- Closes the gear room of a 40 × 20 mm RC servo and fastens the servo to its tray.
- Datum: outline centre on the joint face, z up, x toward the output end. The tray face is also z 0, with M4 holes on 48 × 10 and an opening of 40.5 × 20.5.
- Output shaft Ø6 at x 10: ball bearing Ø13 × 3.5 from z 9.4, then an O-ring of 0.6 cord. The arm's spline starts at z 14.
- Bushes with thrust faces at z 9.3: Ø5 × 2.8 at x −0.65, Ø3.5 × 2 at x −9.35.
- Wheels inside: Ø16.83 at x 10, z 1.3 to 6.3; Ø14.64 at x −0.65, up to z 9.25.
- The case below has an oval lip, R8.52 about x ±10, 1.1 high, with a 0.6 mm O-ring round it.
- Four M2 screws at 35.5 × 15.5 reach z 3.5.
- Stall: 7.35 N·m into the tray, up to 910 N on the bearing. Mud and splash. 10,000 a year.

Bearing load and tray torque both end in this piece, so the ears are in one with it. From the torque, each tray screw sees about 7.35 / (4 × 0.0245) = 75 N. The ears are 2.2 mm thick, with open-ended slots. The 0.3 mm step at the ears' root runs out to x ±22.1, which alone would be 0.2 mm into the M4 holes and 1.6 mm under a Ø7 socket head. So each hole has a Ø7.5 spot-face down to z 2.2, where the head seats flat; it stays 0.25 mm clear of the body.

I mill it from 6061-T6 and anodise it. All seats are cut from the joint face in one set-up, so the three shaft axes stay true to each other. The gear room is an oval of R8.55, which clears the large wheel by 0.13 mm and leaves 1.45 mm of side wall and solid corners for the screw threads.

The bearing ends at z 12.9, just under the 13 mm top. A low boss to z 14 adds the metal that backs the bearing and houses the shaft's O-ring. A 30° lead-in at the gland guides the ring in.

The motor end slopes off by 4.7 × 3.7 mm, and the ceiling stops short there to keep about 1.7 mm of wall.

The part in build123d (millimetres):

```python
"""Top cover."""

import math
from collections import namedtuple
from build123d import *

BODY_L, BODY_W, CORNER_R = 40, 20, 1.5
TOP_H = 13
LEAD_IN = 0.3
SLOPE_L, SLOPE_H, END_CHAMFER = 4.7, 3.7, 1.6
BOSS_STEPS = ((16.5, 0.5), (14, 1))  # diameter and height round the shaft
EAR_SPAN, EAR_T, EAR_R = 54, 2.2, 2
EAR_ROOT_L, EAR_ROOT_T = 1.8, 2.5
EAR_PITCH, EAR_HOLE, EAR_SLOT = (48, 10), 4.2, 2.4
EAR_SPOT_FACE = 7.5  # for an M4 socket head, Ø7
SCREW_PITCH = (35.5, 15.5)
SCREW_D = 2
SCREW_TAP_DRILL = 1.6
CASE_THREAD_L, CASE_DRILL_L = 4.6, 5.8
ROOM_R = 8.55
REBATE_R = 9.3
REBATE_DEPTH = 0.45
PRESS = 0.02
LIGHT_PRESS = 0.01
Bush = namedtuple("Bush", "bore outside length flange tight", defaults=(0, PRESS))
PIN_BUSH = Bush(2, 3.5, 2)
UPPER_CENTRE_BUSH = Bush(3.5, 5, 2.8, tight=0.03)
BUSH_PROUD = 0.1
OUTPUT_X = 10
LAST_CENTRES, FIRST_CENTRES = 10.65, 8.7
CENTRE_X = OUTPUT_X - LAST_CENTRES
MOTOR_X = CENTRE_X - FIRST_CENTRES
UPPER_BEARING = (6, 13, 3.5)
UPPER_SEAT_D = UPPER_BEARING[1] - LIGHT_PRESS
GLAND_D = 6.95
GLAND_L = 0.75
SHAFT_HOLE = 6.2
SEAL_LEAD_ANGLE = 30
GLAND_LEAD_L = 0.15
RING_RELIEF_D = 11
RING_RELIEF_DEPTH = 0.1
ROOM_DEPTH, CEILING, CEILING_X, CEILING_R = 8.3, 9.4, (-17, 17.8), 7.8
BOSS_TOP = TOP_H + BOSS_STEPS[-1][1]
GLAND_FROM = CEILING + UPPER_BEARING[2]
UP = (Align.CENTER, Align.CENTER, Align.MIN)


def oval(radius, x0=None, x1=None):
    """A round-ended outline from x0 to x1; without them its ends are struck from the output axis and its mirror."""
    x0, x1 = -OUTPUT_X - radius if x0 is None else x0, OUTPUT_X + radius if x1 is None else x1
    with BuildSketch() as outline:
        with Locations(((x0 + x1) / 2, 0)):
            SlotOverall(x1 - x0, 2 * radius)
    return outline.sketch


def rim(part, z, radius):
    """The round edges of that radius at height z."""
    return [e for e in part.edges().filter_by(GeomType.CIRCLE) if abs(e.radius - radius) < 1e-4 and abs(e.arc_center.Z - z) < 1e-4]


def flare(length, angle):
    """How much a cone of that length and slope grows on a side."""
    return length * math.tan(math.radians(angle))


with BuildPart() as cover:
    with BuildSketch():
        RectangleRounded(BODY_L, BODY_W, CORNER_R)
    extrude(amount=TOP_H)
    with BuildSketch(Plane.XZ):
        Polygon((-BODY_L / 2, TOP_H), (-BODY_L / 2, TOP_H - SLOPE_H), (SLOPE_L - BODY_L / 2, TOP_H), align=None)
        Polygon((BODY_L / 2, TOP_H), (BODY_L / 2 - END_CHAMFER, TOP_H), (BODY_L / 2, TOP_H - END_CHAMFER), align=None)
    extrude(amount=BODY_W, both=True, mode=Mode.SUBTRACT)
    with Locations((OUTPUT_X, 0, TOP_H)):
        for diameter, height in BOSS_STEPS:
            Cylinder(diameter / 2, height, align=UP)
    # Ears
    with BuildSketch():
        RectangleRounded(EAR_SPAN, BODY_W, EAR_R)
        with GridLocations(*EAR_PITCH, 2, 2):
            Circle(EAR_HOLE / 2, mode=Mode.SUBTRACT)
        with GridLocations(EAR_SPAN, EAR_PITCH[1], 2, 2):
            Rectangle(EAR_SPAN - EAR_PITCH[0], EAR_SLOT, mode=Mode.SUBTRACT)
    extrude(amount=EAR_T)
    with BuildSketch(Plane.XZ.shift_origin((0, 0, EAR_T))):
        ramp = EAR_ROOT_T - EAR_T
        Trapezoid(BODY_L + 2 * (EAR_ROOT_L + ramp), ramp, 45, align=(Align.CENTER, Align.MIN))
    extrude(amount=BODY_W / 2, both=True)
    # Spot-faces take the step away from under the tray screws' heads
    with Locations((0, 0, EAR_T)):
        with GridLocations(*EAR_PITCH, 2, 2):
            Cylinder(EAR_SPOT_FACE / 2, TOP_H, align=UP, mode=Mode.SUBTRACT)
    # Gear room and seal rebate
    extrude(oval(ROOM_R), ROOM_DEPTH, mode=Mode.SUBTRACT)
    extrude(oval(CEILING_R, *CEILING_X), CEILING, mode=Mode.SUBTRACT)
    extrude(oval(REBATE_R), REBATE_DEPTH, mode=Mode.SUBTRACT)
    # Seats of the bearing, the shaft seal and the pin bushes
    with Locations((OUTPUT_X, 0)):
        Cylinder(UPPER_SEAT_D / 2, GLAND_FROM, align=UP, mode=Mode.SUBTRACT)
        Cylinder(RING_RELIEF_D / 2, GLAND_FROM + RING_RELIEF_DEPTH, align=UP, mode=Mode.SUBTRACT)
        Cylinder(GLAND_D / 2, GLAND_FROM + GLAND_L, align=UP, mode=Mode.SUBTRACT)
        Cylinder(SHAFT_HOLE / 2, BOSS_TOP, align=UP, mode=Mode.SUBTRACT)
    for x, bush in ((CENTRE_X, UPPER_CENTRE_BUSH), (MOTOR_X, PIN_BUSH)):
        with Locations((x, 0)):
            Cylinder(bush.outside / 2, CEILING + bush.length - BUSH_PROUD, align=UP, mode=Mode.SUBTRACT)
    chamfer([edge for d in (UPPER_SEAT_D, UPPER_CENTRE_BUSH.outside, PIN_BUSH.outside) for edge in rim(cover, CEILING, d / 2)], LEAD_IN)
    with Locations((OUTPUT_X, 0, GLAND_FROM + RING_RELIEF_DEPTH)):
        Cone(GLAND_D / 2 + flare(GLAND_LEAD_L, SEAL_LEAD_ANGLE), GLAND_D / 2, GLAND_LEAD_L, align=UP, mode=Mode.SUBTRACT)
    with GridLocations(*SCREW_PITCH, 2, 2):
        Cylinder(SCREW_D / 2, CASE_THREAD_L, align=UP, mode=Mode.SUBTRACT)
        Cylinder(SCREW_TAP_DRILL / 2, CASE_DRILL_L, align=UP, mode=Mode.SUBTRACT)

result = cover.part
```
